The platform of a scissor lift is a 14 mm plate, too limp by itself to span from its front pivots to the rollers behind. A member is wanted on each side under it. Datum: the front pivot's axis.

- The plate's underside is 26 mm above.
- Pivot pin: 25 mm. It brings up to 6 kN, shared with a lug outside.
- Rollers of 52 mm run under the plate beside the member, from 336 to 560 mm behind.
- Strips under the rollers, which keep the platform from lifting off them, lie 27 below, on M8 screws at 342, 446 and 550 behind.
- A proximity switch looks at the member's outer face when the lift is down. It needs an edge 61 below the pivot and 30 behind it.
- Platform load: 11 kN, centred 200 behind.

600 a year.

One plate on edge does all of it. It runs from 26 mm ahead of the pivot to 576 behind, past the last roller position, and is welded to the platform along its top.

Under the load's centre it is about 50 mm deep and 15 thick. With 6 kN at the pivot, that side takes 1.2 kN m (6 x 0.2), or about 190 MPa even if the platform plate helps nothing.

The rear lower edge lies 27 below the pivot, exactly where the keeper strips go, so they screw straight onto it. The M8 threads go up into the edge, 15 deep, with 3.5 mm of steel on each side.

A finger 20 mm wide reaches down to 61 below for the switch and saves a separate flag.

The plate is laser cut S355. Pin bore and threads are made after welding, in a jig.

The part in build123d (millimetres):

```python
"""Upper cheek."""

from collections import namedtuple
from functools import cache
from build123d import *

Y = (0, 1, 0)
DOWN = (0, 0, -1)
CUT = Mode.SUBTRACT
PITCH = {3: 0.5, 4: 0.7, 5: 0.8, 6: 1.0, 8: 1.25, 10: 1.5, 12: 1.75}
Holes = namedtuple("Holes", "at d depth kind along blind sink pitch", defaults=("plain", DOWN, False, 0, 0))


def level(points, z):
    return [(x, y, z) for x, y in points]


PIN_D = 25
BAR = 20
LUG_T = 15
PIVOT_Y = -200
SCREW_Z = 204
RISE = 270
LIFT_DOWN = 85
TOP_Z = SCREW_Z + RISE
ROLLER_D = 52
KEEPER_OFF = ROLLER_D / 2 + 1  # from a roller's axis to its keeper
LOW_SWITCH = (PIVOT_Y + 30, 326)  # sees the platform's finger arrive, 2 under the lowest place
KEEPER_YS = (142, 246, 350)
UPPER_TAIL = 376


def profile(points):
    """A flat face through corners (u, v) or (u, v, radius)."""
    turn = sum(a[0] * b[1] - a[1] * b[0] for a, b in zip(points, [*points[1:], points[0]]))
    with BuildSketch(mode=Mode.PRIVATE) as outline:
        Polygon(*[p[:2] for p in (points if turn > 0 else points[::-1])], align=None)
        for u, v, radius in (p for p in points if len(p) > 2):
            fillet(outline.vertices().sort_by_distance((u, v, 0))[0], radius)
    return outline.face()


def turned(points, mode=Mode.ADD):
    """A body of revolution about z through (diameter, z)."""
    return revolve(Plane.XZ * profile([(d / 2, z) for d, z in points]), Axis.Z, mode=mode)


def drill(rows):
    """Cuts rows of holes. A blind thread has three pitches of core hole beyond it."""
    cutters = []
    for row in rows:
        side = [(row.sink, 0), (row.d, (row.sink - row.d) / 2)] if row.sink else [(row.d, 0)]
        side.append((row.d, row.depth))
        if row.kind == "tap" and row.blind:
            side += [(row.d - PITCH[row.d], row.depth), (row.d - PITCH[row.d], row.depth + 3 * PITCH[row.d])]
        cutter = turned([(0, 0), *side, (0, side[-1][1])], Mode.PRIVATE)
        cutters += [Plane(p, z_dir=row.along).location * cutter for p in row.at]
    if cutters:
        add(cutters, mode=CUT)


def plate(outline, t, holes=(), windows=()):
    with BuildPart() as flat:
        with BuildSketch():
            add(outline if isinstance(outline, Face) else profile(outline))
            for window in windows:
                add(profile(window), mode=CUT)
        extrude(amount=t)
        drill(holes)
    return flat.part


def bores(d, *points, t=BAR):
    return Holes(level(points, t), d, t, "ream", sink=d + 1)


UPPER_CHEEK_HOLES = [bores(PIN_D, (PIVOT_Y, 0), t=LUG_T), Holes([(y, -KEEPER_OFF, LUG_T / 2) for y in KEEPER_YS], 8, 15, "tap", Y, True)]


@cache
def make_upper_cheek():
    """A girder welded to the plate from the top pivot to behind the rollers, with a finger for the low switch.

    Drawn flat: x runs back and y up, with the pivot's axis at x = -200, y = 0."""
    top, y, tip = ROLLER_D / 2, LOW_SWITCH[0], LOW_SWITCH[1] + 2 + LIFT_DOWN - TOP_Z
    return plate([(PIVOT_Y - 26, top), (PIVOT_Y - 26, -26, 24), (y - 10, -26, 8), (y - 10, tip, 2), (y + 10, tip, 2), (y + 14, -8, 20), (30, -KEEPER_OFF, 20),
                  (UPPER_TAIL, -KEEPER_OFF, 3), (UPPER_TAIL, top)], LUG_T, UPPER_CHEEK_HOLES)


result = make_upper_cheek()
```
